The power transistors on a robot joint's circuit board give off about 6 W, and this piece must lead that heat down into the cast deck below. The board's underside is 25 mm above the deck. A soft thermal pad, 13 × 16.5 mm and 1 mm thick when squeezed, goes between.

Three motor leads, each 2 mm thick and 5 mm apart, come up through the deck right under the transistors and have to get out to the board's edge. Their slot in the deck is 16 mm long and 6 mm wide. Two M3 threads in the deck lie 23 mm apart, one either side of the slot; they lie 4.5 mm inward of its middle on two of the robot's joints and 1 mm outward on a third, and one piece must fit all three. M3 × 20 screws are used everywhere else on the deck, which is 7 mm thick. 9,000 a year.

Heat has to go down exactly where the wires come up, so the piece is a small arch. Its section is the same all along, which makes it an extrusion: 6063 conducts well, and each piece is a 14.5 mm slice with two drilled holes.

The opening is 14 mm wide and 11 mm high and passes the three leads, which span 12 mm. Either side stands a 7.5 mm leg. The legs' shoulders are 14 mm high, so the usual M3 × 20 screw reaches 6 mm into the deck.

The middle rises to 24 mm and is 16.5 mm wide like the pad, which leaves 0.5 mm beside the screw heads. The metal path costs roughly 0.5 K/W and the pad, at 5 W/m K, 0.9 K/W. At 6 W the board's underside runs some 9 °C above the deck, so a thicker arch would gain little.

The part in CadQuery (millimetres):

```python
"""Heat bridge. An extrusion that leads the transistors' heat into the casting; the motor's leads pass under its arch.
The deck is z = 0; the inner end, near the screws, is x = 0, and +x points out to the board's edge"""

import cadquery as cq

CLEARANCE = {3: 3.4, 4: 4.5, 5: 5.5, 6: 6.6, 8: 8.5}
BOARD_Z = 25
LEG = 14
HEAT_BRIDGE_LONG = 14.5
HEAT_BRIDGE_WIDE = 29
HEAT_BRIDGE_ARCH = (14, 11)
HEAT_BRIDGE_SCREW, GAP_PAD = (3.5, 11.5), (13, 16.5, 1)

heat_bridge_screws = [(HEAT_BRIDGE_SCREW[0], side * HEAT_BRIDGE_SCREW[1]) for side in (1, -1)]

tower = cq.Workplane("XY").box(
    HEAT_BRIDGE_LONG, GAP_PAD[1], BOARD_Z - GAP_PAD[2], centered=(False, True, False)
)
arch = (
    cq.Workplane("XY")
    .box(HEAT_BRIDGE_LONG, HEAT_BRIDGE_ARCH[0], 2 * HEAT_BRIDGE_ARCH[1], centered=(False, True, True))
    .edges("|X")
    .fillet(1.5)
)

heat_bridge = (
    cq.Workplane("XY")
    .box(HEAT_BRIDGE_LONG, HEAT_BRIDGE_WIDE, LEG, centered=(False, True, False))
    .union(tower)
    .cut(arch)
    .copyWorkplane(cq.Workplane("XY", origin=(0, 0, LEG)))
    .pushPoints(heat_bridge_screws)
    .hole(CLEARANCE[3])
)

result = heat_bridge
```
